A plastic adjusting screw, M4.5 × 0.75, needs a durable nut in the acetal bar of a small folding yoke. The bar's boss is 9 mm wide and 6 mm deep, and the nut goes in from the outer face. In use the screw thrusts inward with up to 20 N, so the nut is pulled toward the outer face. At full travel the screw's 8 mm hub comes down on the nut's outer end, which sets the end of the adjustment and must not wear into the plastic. It works dry, at room temperature, and 5,000 are made a year.

Free-cutting brass C360 takes a clean fine thread and wears well against a plastic screw. The insert is turned, knurled and tapped from bar, then parted off and faced on its flange, since a stock insert is hardly to be had in this thread.

The body is 6 mm in diameter, which leaves 0.75 mm of brass outside the thread and 1.5 mm of acetal on each side in the boss. It is 6 mm long, the boss's full depth. A knurl stands on that diameter, is set in with heat and holds the pull: 20 N over π × 6 × 6 mm² is 0.2 MPa.

A flange 7.5 mm across and 0.6 mm thick lies on the outer face. It is the stop for the screw's hub and keeps it off the plastic; the push of the tightened hub returns through the thread within the brass. It does not resist the pull, which the knurl takes alone. Both ends of the thread are countersunk 0.25 mm to start the screw.

CAD program (FreeCAD, mm):

```python
"""Insert."""

import FreeCAD as App
import Part
from FreeCAD import Vector

SCREW_D = 4.5
INSERT_D, INSERT_L, FLANGE_D, FLANGE_T, COUNTERSINK = 6, 6, 7.5, 0.6, 0.25  # turned for that thread, and slimmer than a stock insert


def turned(*points):
    """A solid about Z from (r, z) corners."""
    corners = [Vector(r, 0, z) for r, z in points]
    section = Part.Face(Part.makePolygon(corners + corners[:1]))
    return section.revolve(Vector(0, 0, 0), Vector(0, 0, 1), 360)


# Drawn at the root of its knurl
thread, body, sink = SCREW_D / 2, INSERT_D / 2, COUNTERSINK

result = turned((thread, sink - FLANGE_T), (thread + sink, -FLANGE_T), (FLANGE_D / 2, -FLANGE_T), (FLANGE_D / 2, 0), (body, 0),
                (body, INSERT_L), (thread + sink, INSERT_L), (thread, INSERT_L - sink))
Part.show(result)
```
